On the joint shaft of a powered prosthetic leg, a ball bearing must be kept 1.5 mm away from the bracket that turns with the shaft; the piece that does this sees only sideways thrust and no torque, and eight are needed a year. Measured from the bracket's end face, the bearing (17 × 30 × 7 mm) begins at 1.5 mm and sits in a bore of 30 mm; its inner ring is 21.2 mm across and turns with the shaft, while its outer ring and seal, from 21.8 mm outward, stand still. The shaft's journal there is 17 mm in diameter, and the bracket's face has a hexagonal opening of 18.84 mm across flats, 21.8 mm across corners.

The two faces ask for different diameters. On the bracket, the ring has to reach past the hexagon's corners to find metal. On the bearing, it may touch the inner ring only.

So one side is 26 mm across, which gives 2.1 mm of land beyond each corner and still clears the 30 mm bore by 2 mm all round. At 1 mm from the bracket it steps down, and the raised face is 21 mm across where it meets the 21.2 mm inner ring. The wide part stays 0.5 mm off the standing ring and seal.

The bore is 17.2 mm, free on the journal. It is turned from 7075 bar, since the load is light and a steel ring would only add weight.

The model, in FreeCAD:

```python
"""Joint spacer. Its raised face bears on the inner ring only."""

import FreeCAD as App
import Part
from FreeCAD import Vector

JOINT_SPACER_T, JOINT_SPACER_R = 1.5, 13


def section(profile):
    """The half section (radius, z) of a turned piece."""
    points = [Vector(r, 0, z) for r, z in profile]
    return Part.Face(Part.makePolygon(points + points[:1]))


JOINT_SPACER_PROFILE = [(8.6, 0), (JOINT_SPACER_R, 0), (JOINT_SPACER_R, 1), (11, 1), (10.5, JOINT_SPACER_T), (8.6, JOINT_SPACER_T)]

spacer = section(JOINT_SPACER_PROFILE).revolve(Vector(0, 0, 0), Vector(0, 0, 1), 360)

result = spacer
Part.show(result)
```
